- Closes the round opening in the roof of a robot's turning shoulder. Fitters tighten the main gearbox screws through it, and it is opened again only for service.
- Opening: 140 mm across. Round it lies a flat, machined recess, 173 mm across and 4 mm deep.
- The recess has four M4 threads on a 158 mm circle, at 0, 90, 180 and 270°.
- The part itself must not stand above the roof.
- No drive load passes through it. The arm is over its mass limit, so every 100 g counts.
- Indoors, IP40: no gap of 1 mm or more. The shoulder is painted white.
- 1,500 a year.

This is a cover with no load, so a flat disc is enough. I laser-cut it from 3 mm aluminium 5052 and paint it white. At 172 mm across it has 0.5 mm of room all round in the recess, which keeps the gap under the 1 mm limit. Its face lies 1 mm below the roof.

It weighs about 0.19 kg; the same disc in steel would weigh 0.55. It overlaps the opening by 16 mm all round, and the screws stand in that overlap. Four 4.5 mm holes on the 158 mm circle leave 4.75 mm of metal to the edge. There is no bend and no thread, so the laser makes the whole shape.

CAD program (CadQuery, mm):

```python
"""Swing lid."""

import cadquery as cq

CLEAR = {3: 3.4, 4: 4.5, 5: 5.5, 6: 6.6, 8: 9}

LID = 172
LID_THICK = 3

result = (
    cq.Workplane("XY")
    .circle(LID / 2)
    .extrude(LID_THICK)
    .faces(">Z")
    .workplane()
    .polarArray(158 / 2, 0, 360, 4)
    .hole(CLEAR[4])
)
```
